On the right ear of a rack enclosure, a 20 mm wide grip must cover two M6 rack screws, tip forward 57° to bare them, stay where it is left, take a 100 N forward pull, and house the power switch and three lamps. Counting heights from the case's underside and distances from the ear's front face, it turns on a 3 mm pin at 55 mm and 5.4 mm, in a steel hinge 14 mm wide with a 1.5 mm rubber washer on each side; the screws are at 94.5 and 110.4 mm, a lower cap offers a stop 5.6 mm out between 38.5 and 46 mm, and an upper cap starts at 114.5 mm, 10.4 mm out. The control board, 15 mm wide from 68 to 111 mm, has its front 13 mm out, fixing holes at 73 and 94.6 mm, lamps at 81.2, 85 and 88.8 mm and a 6 mm button at 102 mm; the plastic must be V-0, and 2,000 are made yearly.

I mould a PC-ABS V-0 shell with 1.8 mm walls, from 49 to 118 mm high and 21.3 mm deep. Its cheeks are 16.4 mm apart. Over the 14 mm hinge that leaves 1.2 mm for each washer, which is squeezed by a fifth and holds the grip by friction.

Shut, the upper part of the cheeks rests on the ear. At 57° the lower lip meets the lower cap, 11 mm below the pin. A 100 N pull at the top lip, then 26 mm above the pin, loads the pin with 100 x (1 + 26 / 11) = 336 N. On two cheeks that is about 32 MPa, the part's weakest place and one to test.

The pin's hole is 0.04 mm tight, so the pin turns in the steel and not in the plastic. Two bosses carry the board. Button and lamps show through holes of 6.4 and 2.4 mm in a shallow recess.

The model, in FreeCAD:

```python
"""Right grip, drawn face up: y is the height over the case's underside, and z runs forward from the ear's rear face, so it is 2 mm (EAR_T) more than the distance from the ear's front face."""

import math
import FreeCAD as App
import Part
from FreeCAD import Vector

EAR_T = 2.0
DRAFT = 0.75
GRIP_PIN_GRIP = 0.04
CAP_W = 20
GRIP_ZS, GRIP_BODY, GRIP_FRONT, GRIP_LIP, GRIP_WALL = (49, 118), (51.3, 114), 23.3, 17, 1.8
GRIP_PIVOT = (55, 7.4)
GRIP_PIN = 3
GRIP_RELIEF = 90
PILL_Z, PILL_L, PILL_W, PILL_DEPTH = 91.7, 29, 7.6, 0.7
INSET_GAP, INSET_FRONT, PILL_BAR_Z = 1.1, GRIP_FRONT - 0.2, 97.8
POWER_Z, POWER_D, PANEL_LAMP_ZS = 102, 6, (81.2, 85, 88.8)
PANEL_FRONT = 15
PANEL_SCREW_ZS = (73, 94.6)


def tan(degrees):
    return math.tan(math.radians(degrees))


def prism(points, width=30):
    """A side outline, run across the grip; a third number rounds that corner."""
    outline = [Vector(-width / 2, p[0], p[1]) for p in points]
    part = Part.Face(Part.makePolygon(outline + outline[:1])).extrude(Vector(width, 0, 0))
    for u, v, r in (p for p in points if len(p) == 3):
        corner = Vector(0, u, v)
        edge = min(part.Edges, key=lambda e: e.CenterOfMass.distanceToPoint(corner))
        part = part.makeFillet(r, [edge])
    return part


def drafted(width, ys, zs, draft=DRAFT, true_at=None):
    """A block that narrows from the first of zs to the second, and is width by ys at true_at."""
    more = abs((zs[1] if true_at is None else true_at) - zs[0]) * tan(draft)
    x, y = width / 2 + more, (ys[1] - ys[0]) / 2 + more
    inset = (zs[1] - zs[0]) * tan(draft)
    x2, y2 = x - inset, y - inset
    # a wedge narrows along its y, so it is stood up
    block = Part.makeWedge(-x, zs[0], -y, -y2, -x2, x, zs[1], y, y2, x2)
    return block.rotated(Vector(0, 0, 0), Vector(1, 0, 0), 90).translated(Vector(0, sum(ys) / 2, 0))


def pill(y, z, length, width, depth):
    """A round-ended block, long in y, that goes down from z."""
    r = width / 2
    low, high = y - length / 2 + r, y + length / 2 - r
    a, b, c, d = Vector(r, low, z), Vector(r, high, z), Vector(-r, high, z), Vector(-r, low, z)
    outline = [
        Part.LineSegment(a, b),
        Part.Arc(b, Vector(0, high + r, z), c),
        Part.LineSegment(c, d),
        Part.Arc(d, Vector(0, low - r, z), a),
    ]
    return Part.Face(Part.Wire([g.toShape() for g in outline])).extrude(Vector(0, 0, -depth))


def boss(d, pilot, root, tip, depth):
    """A drafted screw boss that hangs from root to tip."""
    start = Vector(0, 0, tip)
    body = Part.makeCone(d / 2, d / 2 + (root - tip) * tan(1), root - tip, start)
    return body.cut(Part.makeCone(pilot / 2, pilot / 2 - depth * tan(0.6), depth, start))


def grip_back():
    """The rear edge of a grip's side, from its upper lip to its lower: (height, stand-out, radius)."""
    (foot, head), (pin_z, pin_out) = GRIP_BODY, GRIP_PIVOT
    rear = pin_out - (pin_z - foot)
    return [
        (head, GRIP_LIP),
        (head - 0.8, EAR_T),
        (GRIP_RELIEF + 1.5, EAR_T),
        (GRIP_RELIEF + 0.5, 4.5),
        (pin_z + 6, 4.5),
        (pin_z + 4, rear),
        (foot + 0.4, rear, 3.2),
        (foot - 0.4, GRIP_LIP),
    ]


(low, high), (foot, head), (pin_z, pin_out), back = GRIP_ZS, GRIP_BODY, GRIP_PIVOT, GRIP_FRONT - GRIP_WALL
inside = CAP_W - 2 * GRIP_WALL
side = [
    (low, GRIP_LIP),
    (low + 0.1, 19.8),
    (low + 7, GRIP_FRONT, 12),
    (high - 7, GRIP_FRONT, 12),
    (high - 0.1, 19.8),
    (high, GRIP_LIP),
    *grip_back(),
]
sill = pin_out + 4.3
room = [
    (foot + 2, sill),
    (foot + 2.2, back - 2.2),
    (low + 8, back),
    (high - 8, back),
    (head - 2.2, back - 1),
    (head - 2, 8),
    (high, 8),
    (high, 0),
    (low, 0),
    (low, sill),
]

part = drafted(CAP_W, (low - 2, high + 2), (EAR_T, 25), true_at=EAR_T).common(prism(side))
rim = [e for e in part.Edges if min(v.Z for v in e.Vertexes) > 19.5 and abs(e.CenterOfMass.x) > 9]
part = part.makeFillet(0.8, rim)
part = part.cut(drafted(inside, (low - 2, high + 2), (0, 25), true_at=pin_out).common(prism(room)))
part = part.cut(drafted(inside, (head + 0.1, high - GRIP_WALL), (GRIP_LIP, 19.4), draft=3))  # the lip is cored out

part = part.cut(pill(PILL_Z, GRIP_FRONT, PILL_L, PILL_W, PILL_DEPTH))

# a panel stands in the recess
bottom, top = PILL_Z - PILL_L / 2, PILL_BAR_Z
part = part.fuse(
    pill((bottom + top) / 2, INSET_FRONT, top - bottom - 2 * INSET_GAP, PILL_W - 2 * INSET_GAP, PILL_DEPTH)
)
part = part.fuse(
    Part.makeBox(
        PILL_W + 1, 0.6, PILL_DEPTH, Vector(-(PILL_W + 1) / 2, PILL_BAR_Z + 0.2 - 0.3, INSET_FRONT - PILL_DEPTH)
    )
)

rear = pin_out - (pin_z - foot)
part = part.cut(drafted(inside, (low, pin_z + 5), (rear - 0.1, rear + 0.9), draft=25))  # leads over the washers
part = part.cut(
    Part.makeCylinder((GRIP_PIN - GRIP_PIN_GRIP) / 2, 2 * CAP_W, Vector(-CAP_W, pin_z, pin_out), Vector(1, 0, 0))
)

down = Vector(0, 0, -1)
part = part.cut(Part.makeCylinder((POWER_D + 0.4) / 2, 2.2, Vector(0, POWER_Z, GRIP_FRONT), down))
for z in PANEL_LAMP_ZS:
    part = part.cut(Part.makeCylinder(2.4 / 2, 2.2, Vector(0, z, GRIP_FRONT), down))
for z in PANEL_SCREW_ZS:
    part = part.fuse(boss(4.8, 1.8, back + 0.2, PANEL_FRONT, 6).translated(Vector(0, z, 0)))

result = part.removeSplitter()
Part.show(result)
```
